Two circuit boards of a small robot car, each 1.6 mm thick, must stay 25 mm apart and parallel, and this part stands between them near the front rim. The lower board has a plain 2.2 mm hole, reached from below with an M2 × 6 screw; the upper has a plated 2.5 mm hole on the same axis and no room for a screw head. A component on the lower board starts 2.1 mm from that axis. The boards come apart for battery changes. A controller plugged in from above pushes with about 30 N, which one post may have to take alone. Each car uses two, so 6,000 a year.

The upper end can only be soldered and the lower end must unscrew, so the material has to solder, thread and turn well. Free-cutting brass does, turned from straight-knurled bar.

The diameter is 3.2 mm: its 1.6 mm radius clears the component by 0.5 mm and leaves 0.5 mm of wall round the M2 thread. The body is 25 mm long between its bearing faces.

At the foot the thread runs 5.2 mm deep. The screw enters 6 − 1.6 = 4.4 mm and cannot bottom.

At the top a pilot of 2.3 mm, 1.2 mm long, enters the plated hole and ends below the board's surface. It is bored out to 1.6 mm, so that it takes the iron's heat quickly. The shoulder round it is a ring from 2.5 to 3.0 mm, or 2.2 mm²; 30 N gives 14 MPa there, which board and brass both bear.

The part in CadQuery (millimetres):

```python
"""Front post."""

from math import cos, radians, sin, tan
import cadquery as cq

M2 = 2
M2_CORE = 1.6
DECK_GAP = 25
POST_D = 3.2
FLUTES, FLUTE_DEEP, POST_EDGE, SHOULDER_EDGE = 16, 0.08, 0.2, 0.1
POST_THREAD, POST_DRILL, POST_MOUTH = 5.2, 6.4, 2.2
DRILL_POINT = M2_CORE / 2 / tan(radians(59))
PILOT_D = 2.3
PILOT_L = 1.2
PILOT_BORE_DEEP = 3


def polar(r, angle):
    return r * cos(radians(angle)), r * sin(radians(angle))


def star(outer_d, deep, count):
    """Corners of a serrated circle: a straight knurl or a spline."""
    return [polar(outer_d / 2 - deep * (k % 2), 180 * k / count) for k in range(2 * count)]


def tapped_end(tapped=POST_THREAD, drilled=POST_DRILL):
    """The room of an M2 hole with its countersink and drill point, from z = 0 downward."""
    return (
        cq.Workplane("XZ")
        .polyline([
            (0, 0),
            (POST_MOUTH / 2, 0),
            (M2 / 2, (M2 - POST_MOUTH) / 2),
            (M2 / 2, -tapped),
            (M2_CORE / 2, -tapped),
            (M2_CORE / 2, -drilled),
            (0, -drilled - DRILL_POINT),
        ])
        .close()
        .revolve(360, (0, 0, 0), (0, 1, 0))
    )


length = DECK_GAP
top = length + PILOT_L

hole = tapped_end().rotate((0, 0, 0), (1, 0, 0), 180)

envelope = (
    cq.Workplane("XZ")
    .polyline([
        (0, 0),
        (POST_D / 2 - POST_EDGE, 0),
        (POST_D / 2 + POST_EDGE, 2 * POST_EDGE),
        (POST_D / 2 + SHOULDER_EDGE, length - 2 * SHOULDER_EDGE),
        (POST_D / 2 - SHOULDER_EDGE, length),
        (0, length),
    ])
    .close()
    .revolve(360, (0, 0, 0), (0, 1, 0))
)

pilot = (
    cq.Workplane("XY", origin=(0, 0, length))
    .circle(PILOT_D / 2)
    .extrude(PILOT_L)
    .faces(">Z")
    .edges()
    .chamfer(SHOULDER_EDGE)
)

pilot_bore = (
    cq.Workplane("XZ")
    .polyline([
        (0, top),
        (M2_CORE / 2, top),
        (M2_CORE / 2, top - PILOT_BORE_DEEP),
        (0, top - PILOT_BORE_DEEP - DRILL_POINT),
    ])
    .close()
    .revolve(360, (0, 0, 0), (0, 1, 0))
)

post = (
    cq.Workplane("XY")
    .polyline(star(POST_D, FLUTE_DEEP, FLUTES))
    .close()
    .extrude(length)
    .intersect(envelope)
    .cut(hole)
    .union(pilot)
    .cut(pilot_bore)
)

result = post
```
